Needed: the pin for a robot arm's elbow, 300 a year. It joins upper arm and forearm, and carries a levelling crank outboard on the left.

Distances are from the arm's middle plane. The upper arm's fork has 40 mm bores from 64.6 to 87.5 mm on each side. The forearm turns on two taper bearings with 40 mm bores, each lying from 33.5 to 52.5 mm out. Two more for the crank lie on the left, at 99.5 to 118.5 and 123.5 to 142.5 mm.

Caps close the row at 87.5 mm on the right and 154.5 mm on the left. Each has a spigot 3 mm long that enters the bore, and an M12 screw with 18 mm of thread to spare for the pin. The caps must clamp the row of rings, never the pin's ends.

The forearm loads the pin with 25 kN, the crank with 6 kN, both reversing.

The bearings fix the diameter, so the question is whether 40 mm is strong enough. Each forearm bearing passes 12.5 kN to a fork bore 33 mm further out: 0.41 kN m, or 66 MPa. The crank's 6 kN acts 33.5 mm outside the fork and adds about 32 MPa there. For 42CrMo4 at 32 HRC both are low, even reversing.

The pin is turned, hardened and tempered, then ground to 39.98 mm over its length. That slides through bores and inner rings at assembly and leaves little play.

It runs from 83.5 mm on the right to 150.5 mm on the left, 234 mm in all. Each end so stops 1 mm short of the cap's spigot, and the screws clamp the rings alone. The M12 threads are 24 mm deep, more than the 18 mm of screw. A taper 2 mm long at each end helps the pin find the next bearing.

The part in CadQuery (millimetres):

```python
"""Elbow pin."""

import cadquery as cq

ARM_TUBE = 125
CHEEK_T = 25
GAP_Y = ARM_TUBE / 2
CHEEK_Y = GAP_Y + CHEEK_T
PIN_D = 40
CAP_SPIGOT = 3
WIDE_SEAT = 33.5
HUB_Y = 121
PIN_THREAD = 24
PIN_FIT = 0.02
THREAD = {3: (0.5, 5.5, 2.5, 5.5), 4: (0.7, 7, 3, 7), 5: (0.8, 8.5, 4, 8), 6: (1, 10, 5, 10), 8: (1.25, 13, 6, 13),
          10: (1.5, 16, 8, 16), 12: (1.75, 18, 10, 18), 16: (2, 24, 14, 24), 20: (2.5, 30, 17, 30)}


def tap_drill(d):
    return round(d - THREAD[d][0] + 0.01, 1)


def tap(d, depth):
    """Blind threads, drilled three pitches deeper."""
    drill = cq.Workplane("XY").circle(tap_drill(d) / 2).extrude(-(depth + 3 * THREAD[d][0]))
    return cq.Workplane("XY").circle(d / 2).extrude(-depth).union(drill)


def turned(points):
    """Revolves a profile of (diameter, z) about z."""
    profile = cq.Workplane("XZ").polyline([(d / 2, z) for d, z in points]).close()
    return profile.revolve(360, (0, 0, 0), (0, 1, 0))


PIN_END = CHEEK_Y - CAP_SPIGOT - 1
HUB_END = HUB_Y + WIDE_SEAT
left = HUB_END - CAP_SPIGOT - 1

d = PIN_D - PIN_FIT
result = (
    turned([(0, -PIN_END), (d - 2, -PIN_END), (d, 2 - PIN_END), (d, left - 2), (d - 2, left), (0, left)])
    .cut(tap(12, PIN_THREAD).translate((0, 0, left)))
    .cut(tap(12, PIN_THREAD).rotate((0, 0, 0), (1, 0, 0), 180).translate((0, 0, -PIN_END)))
)
```
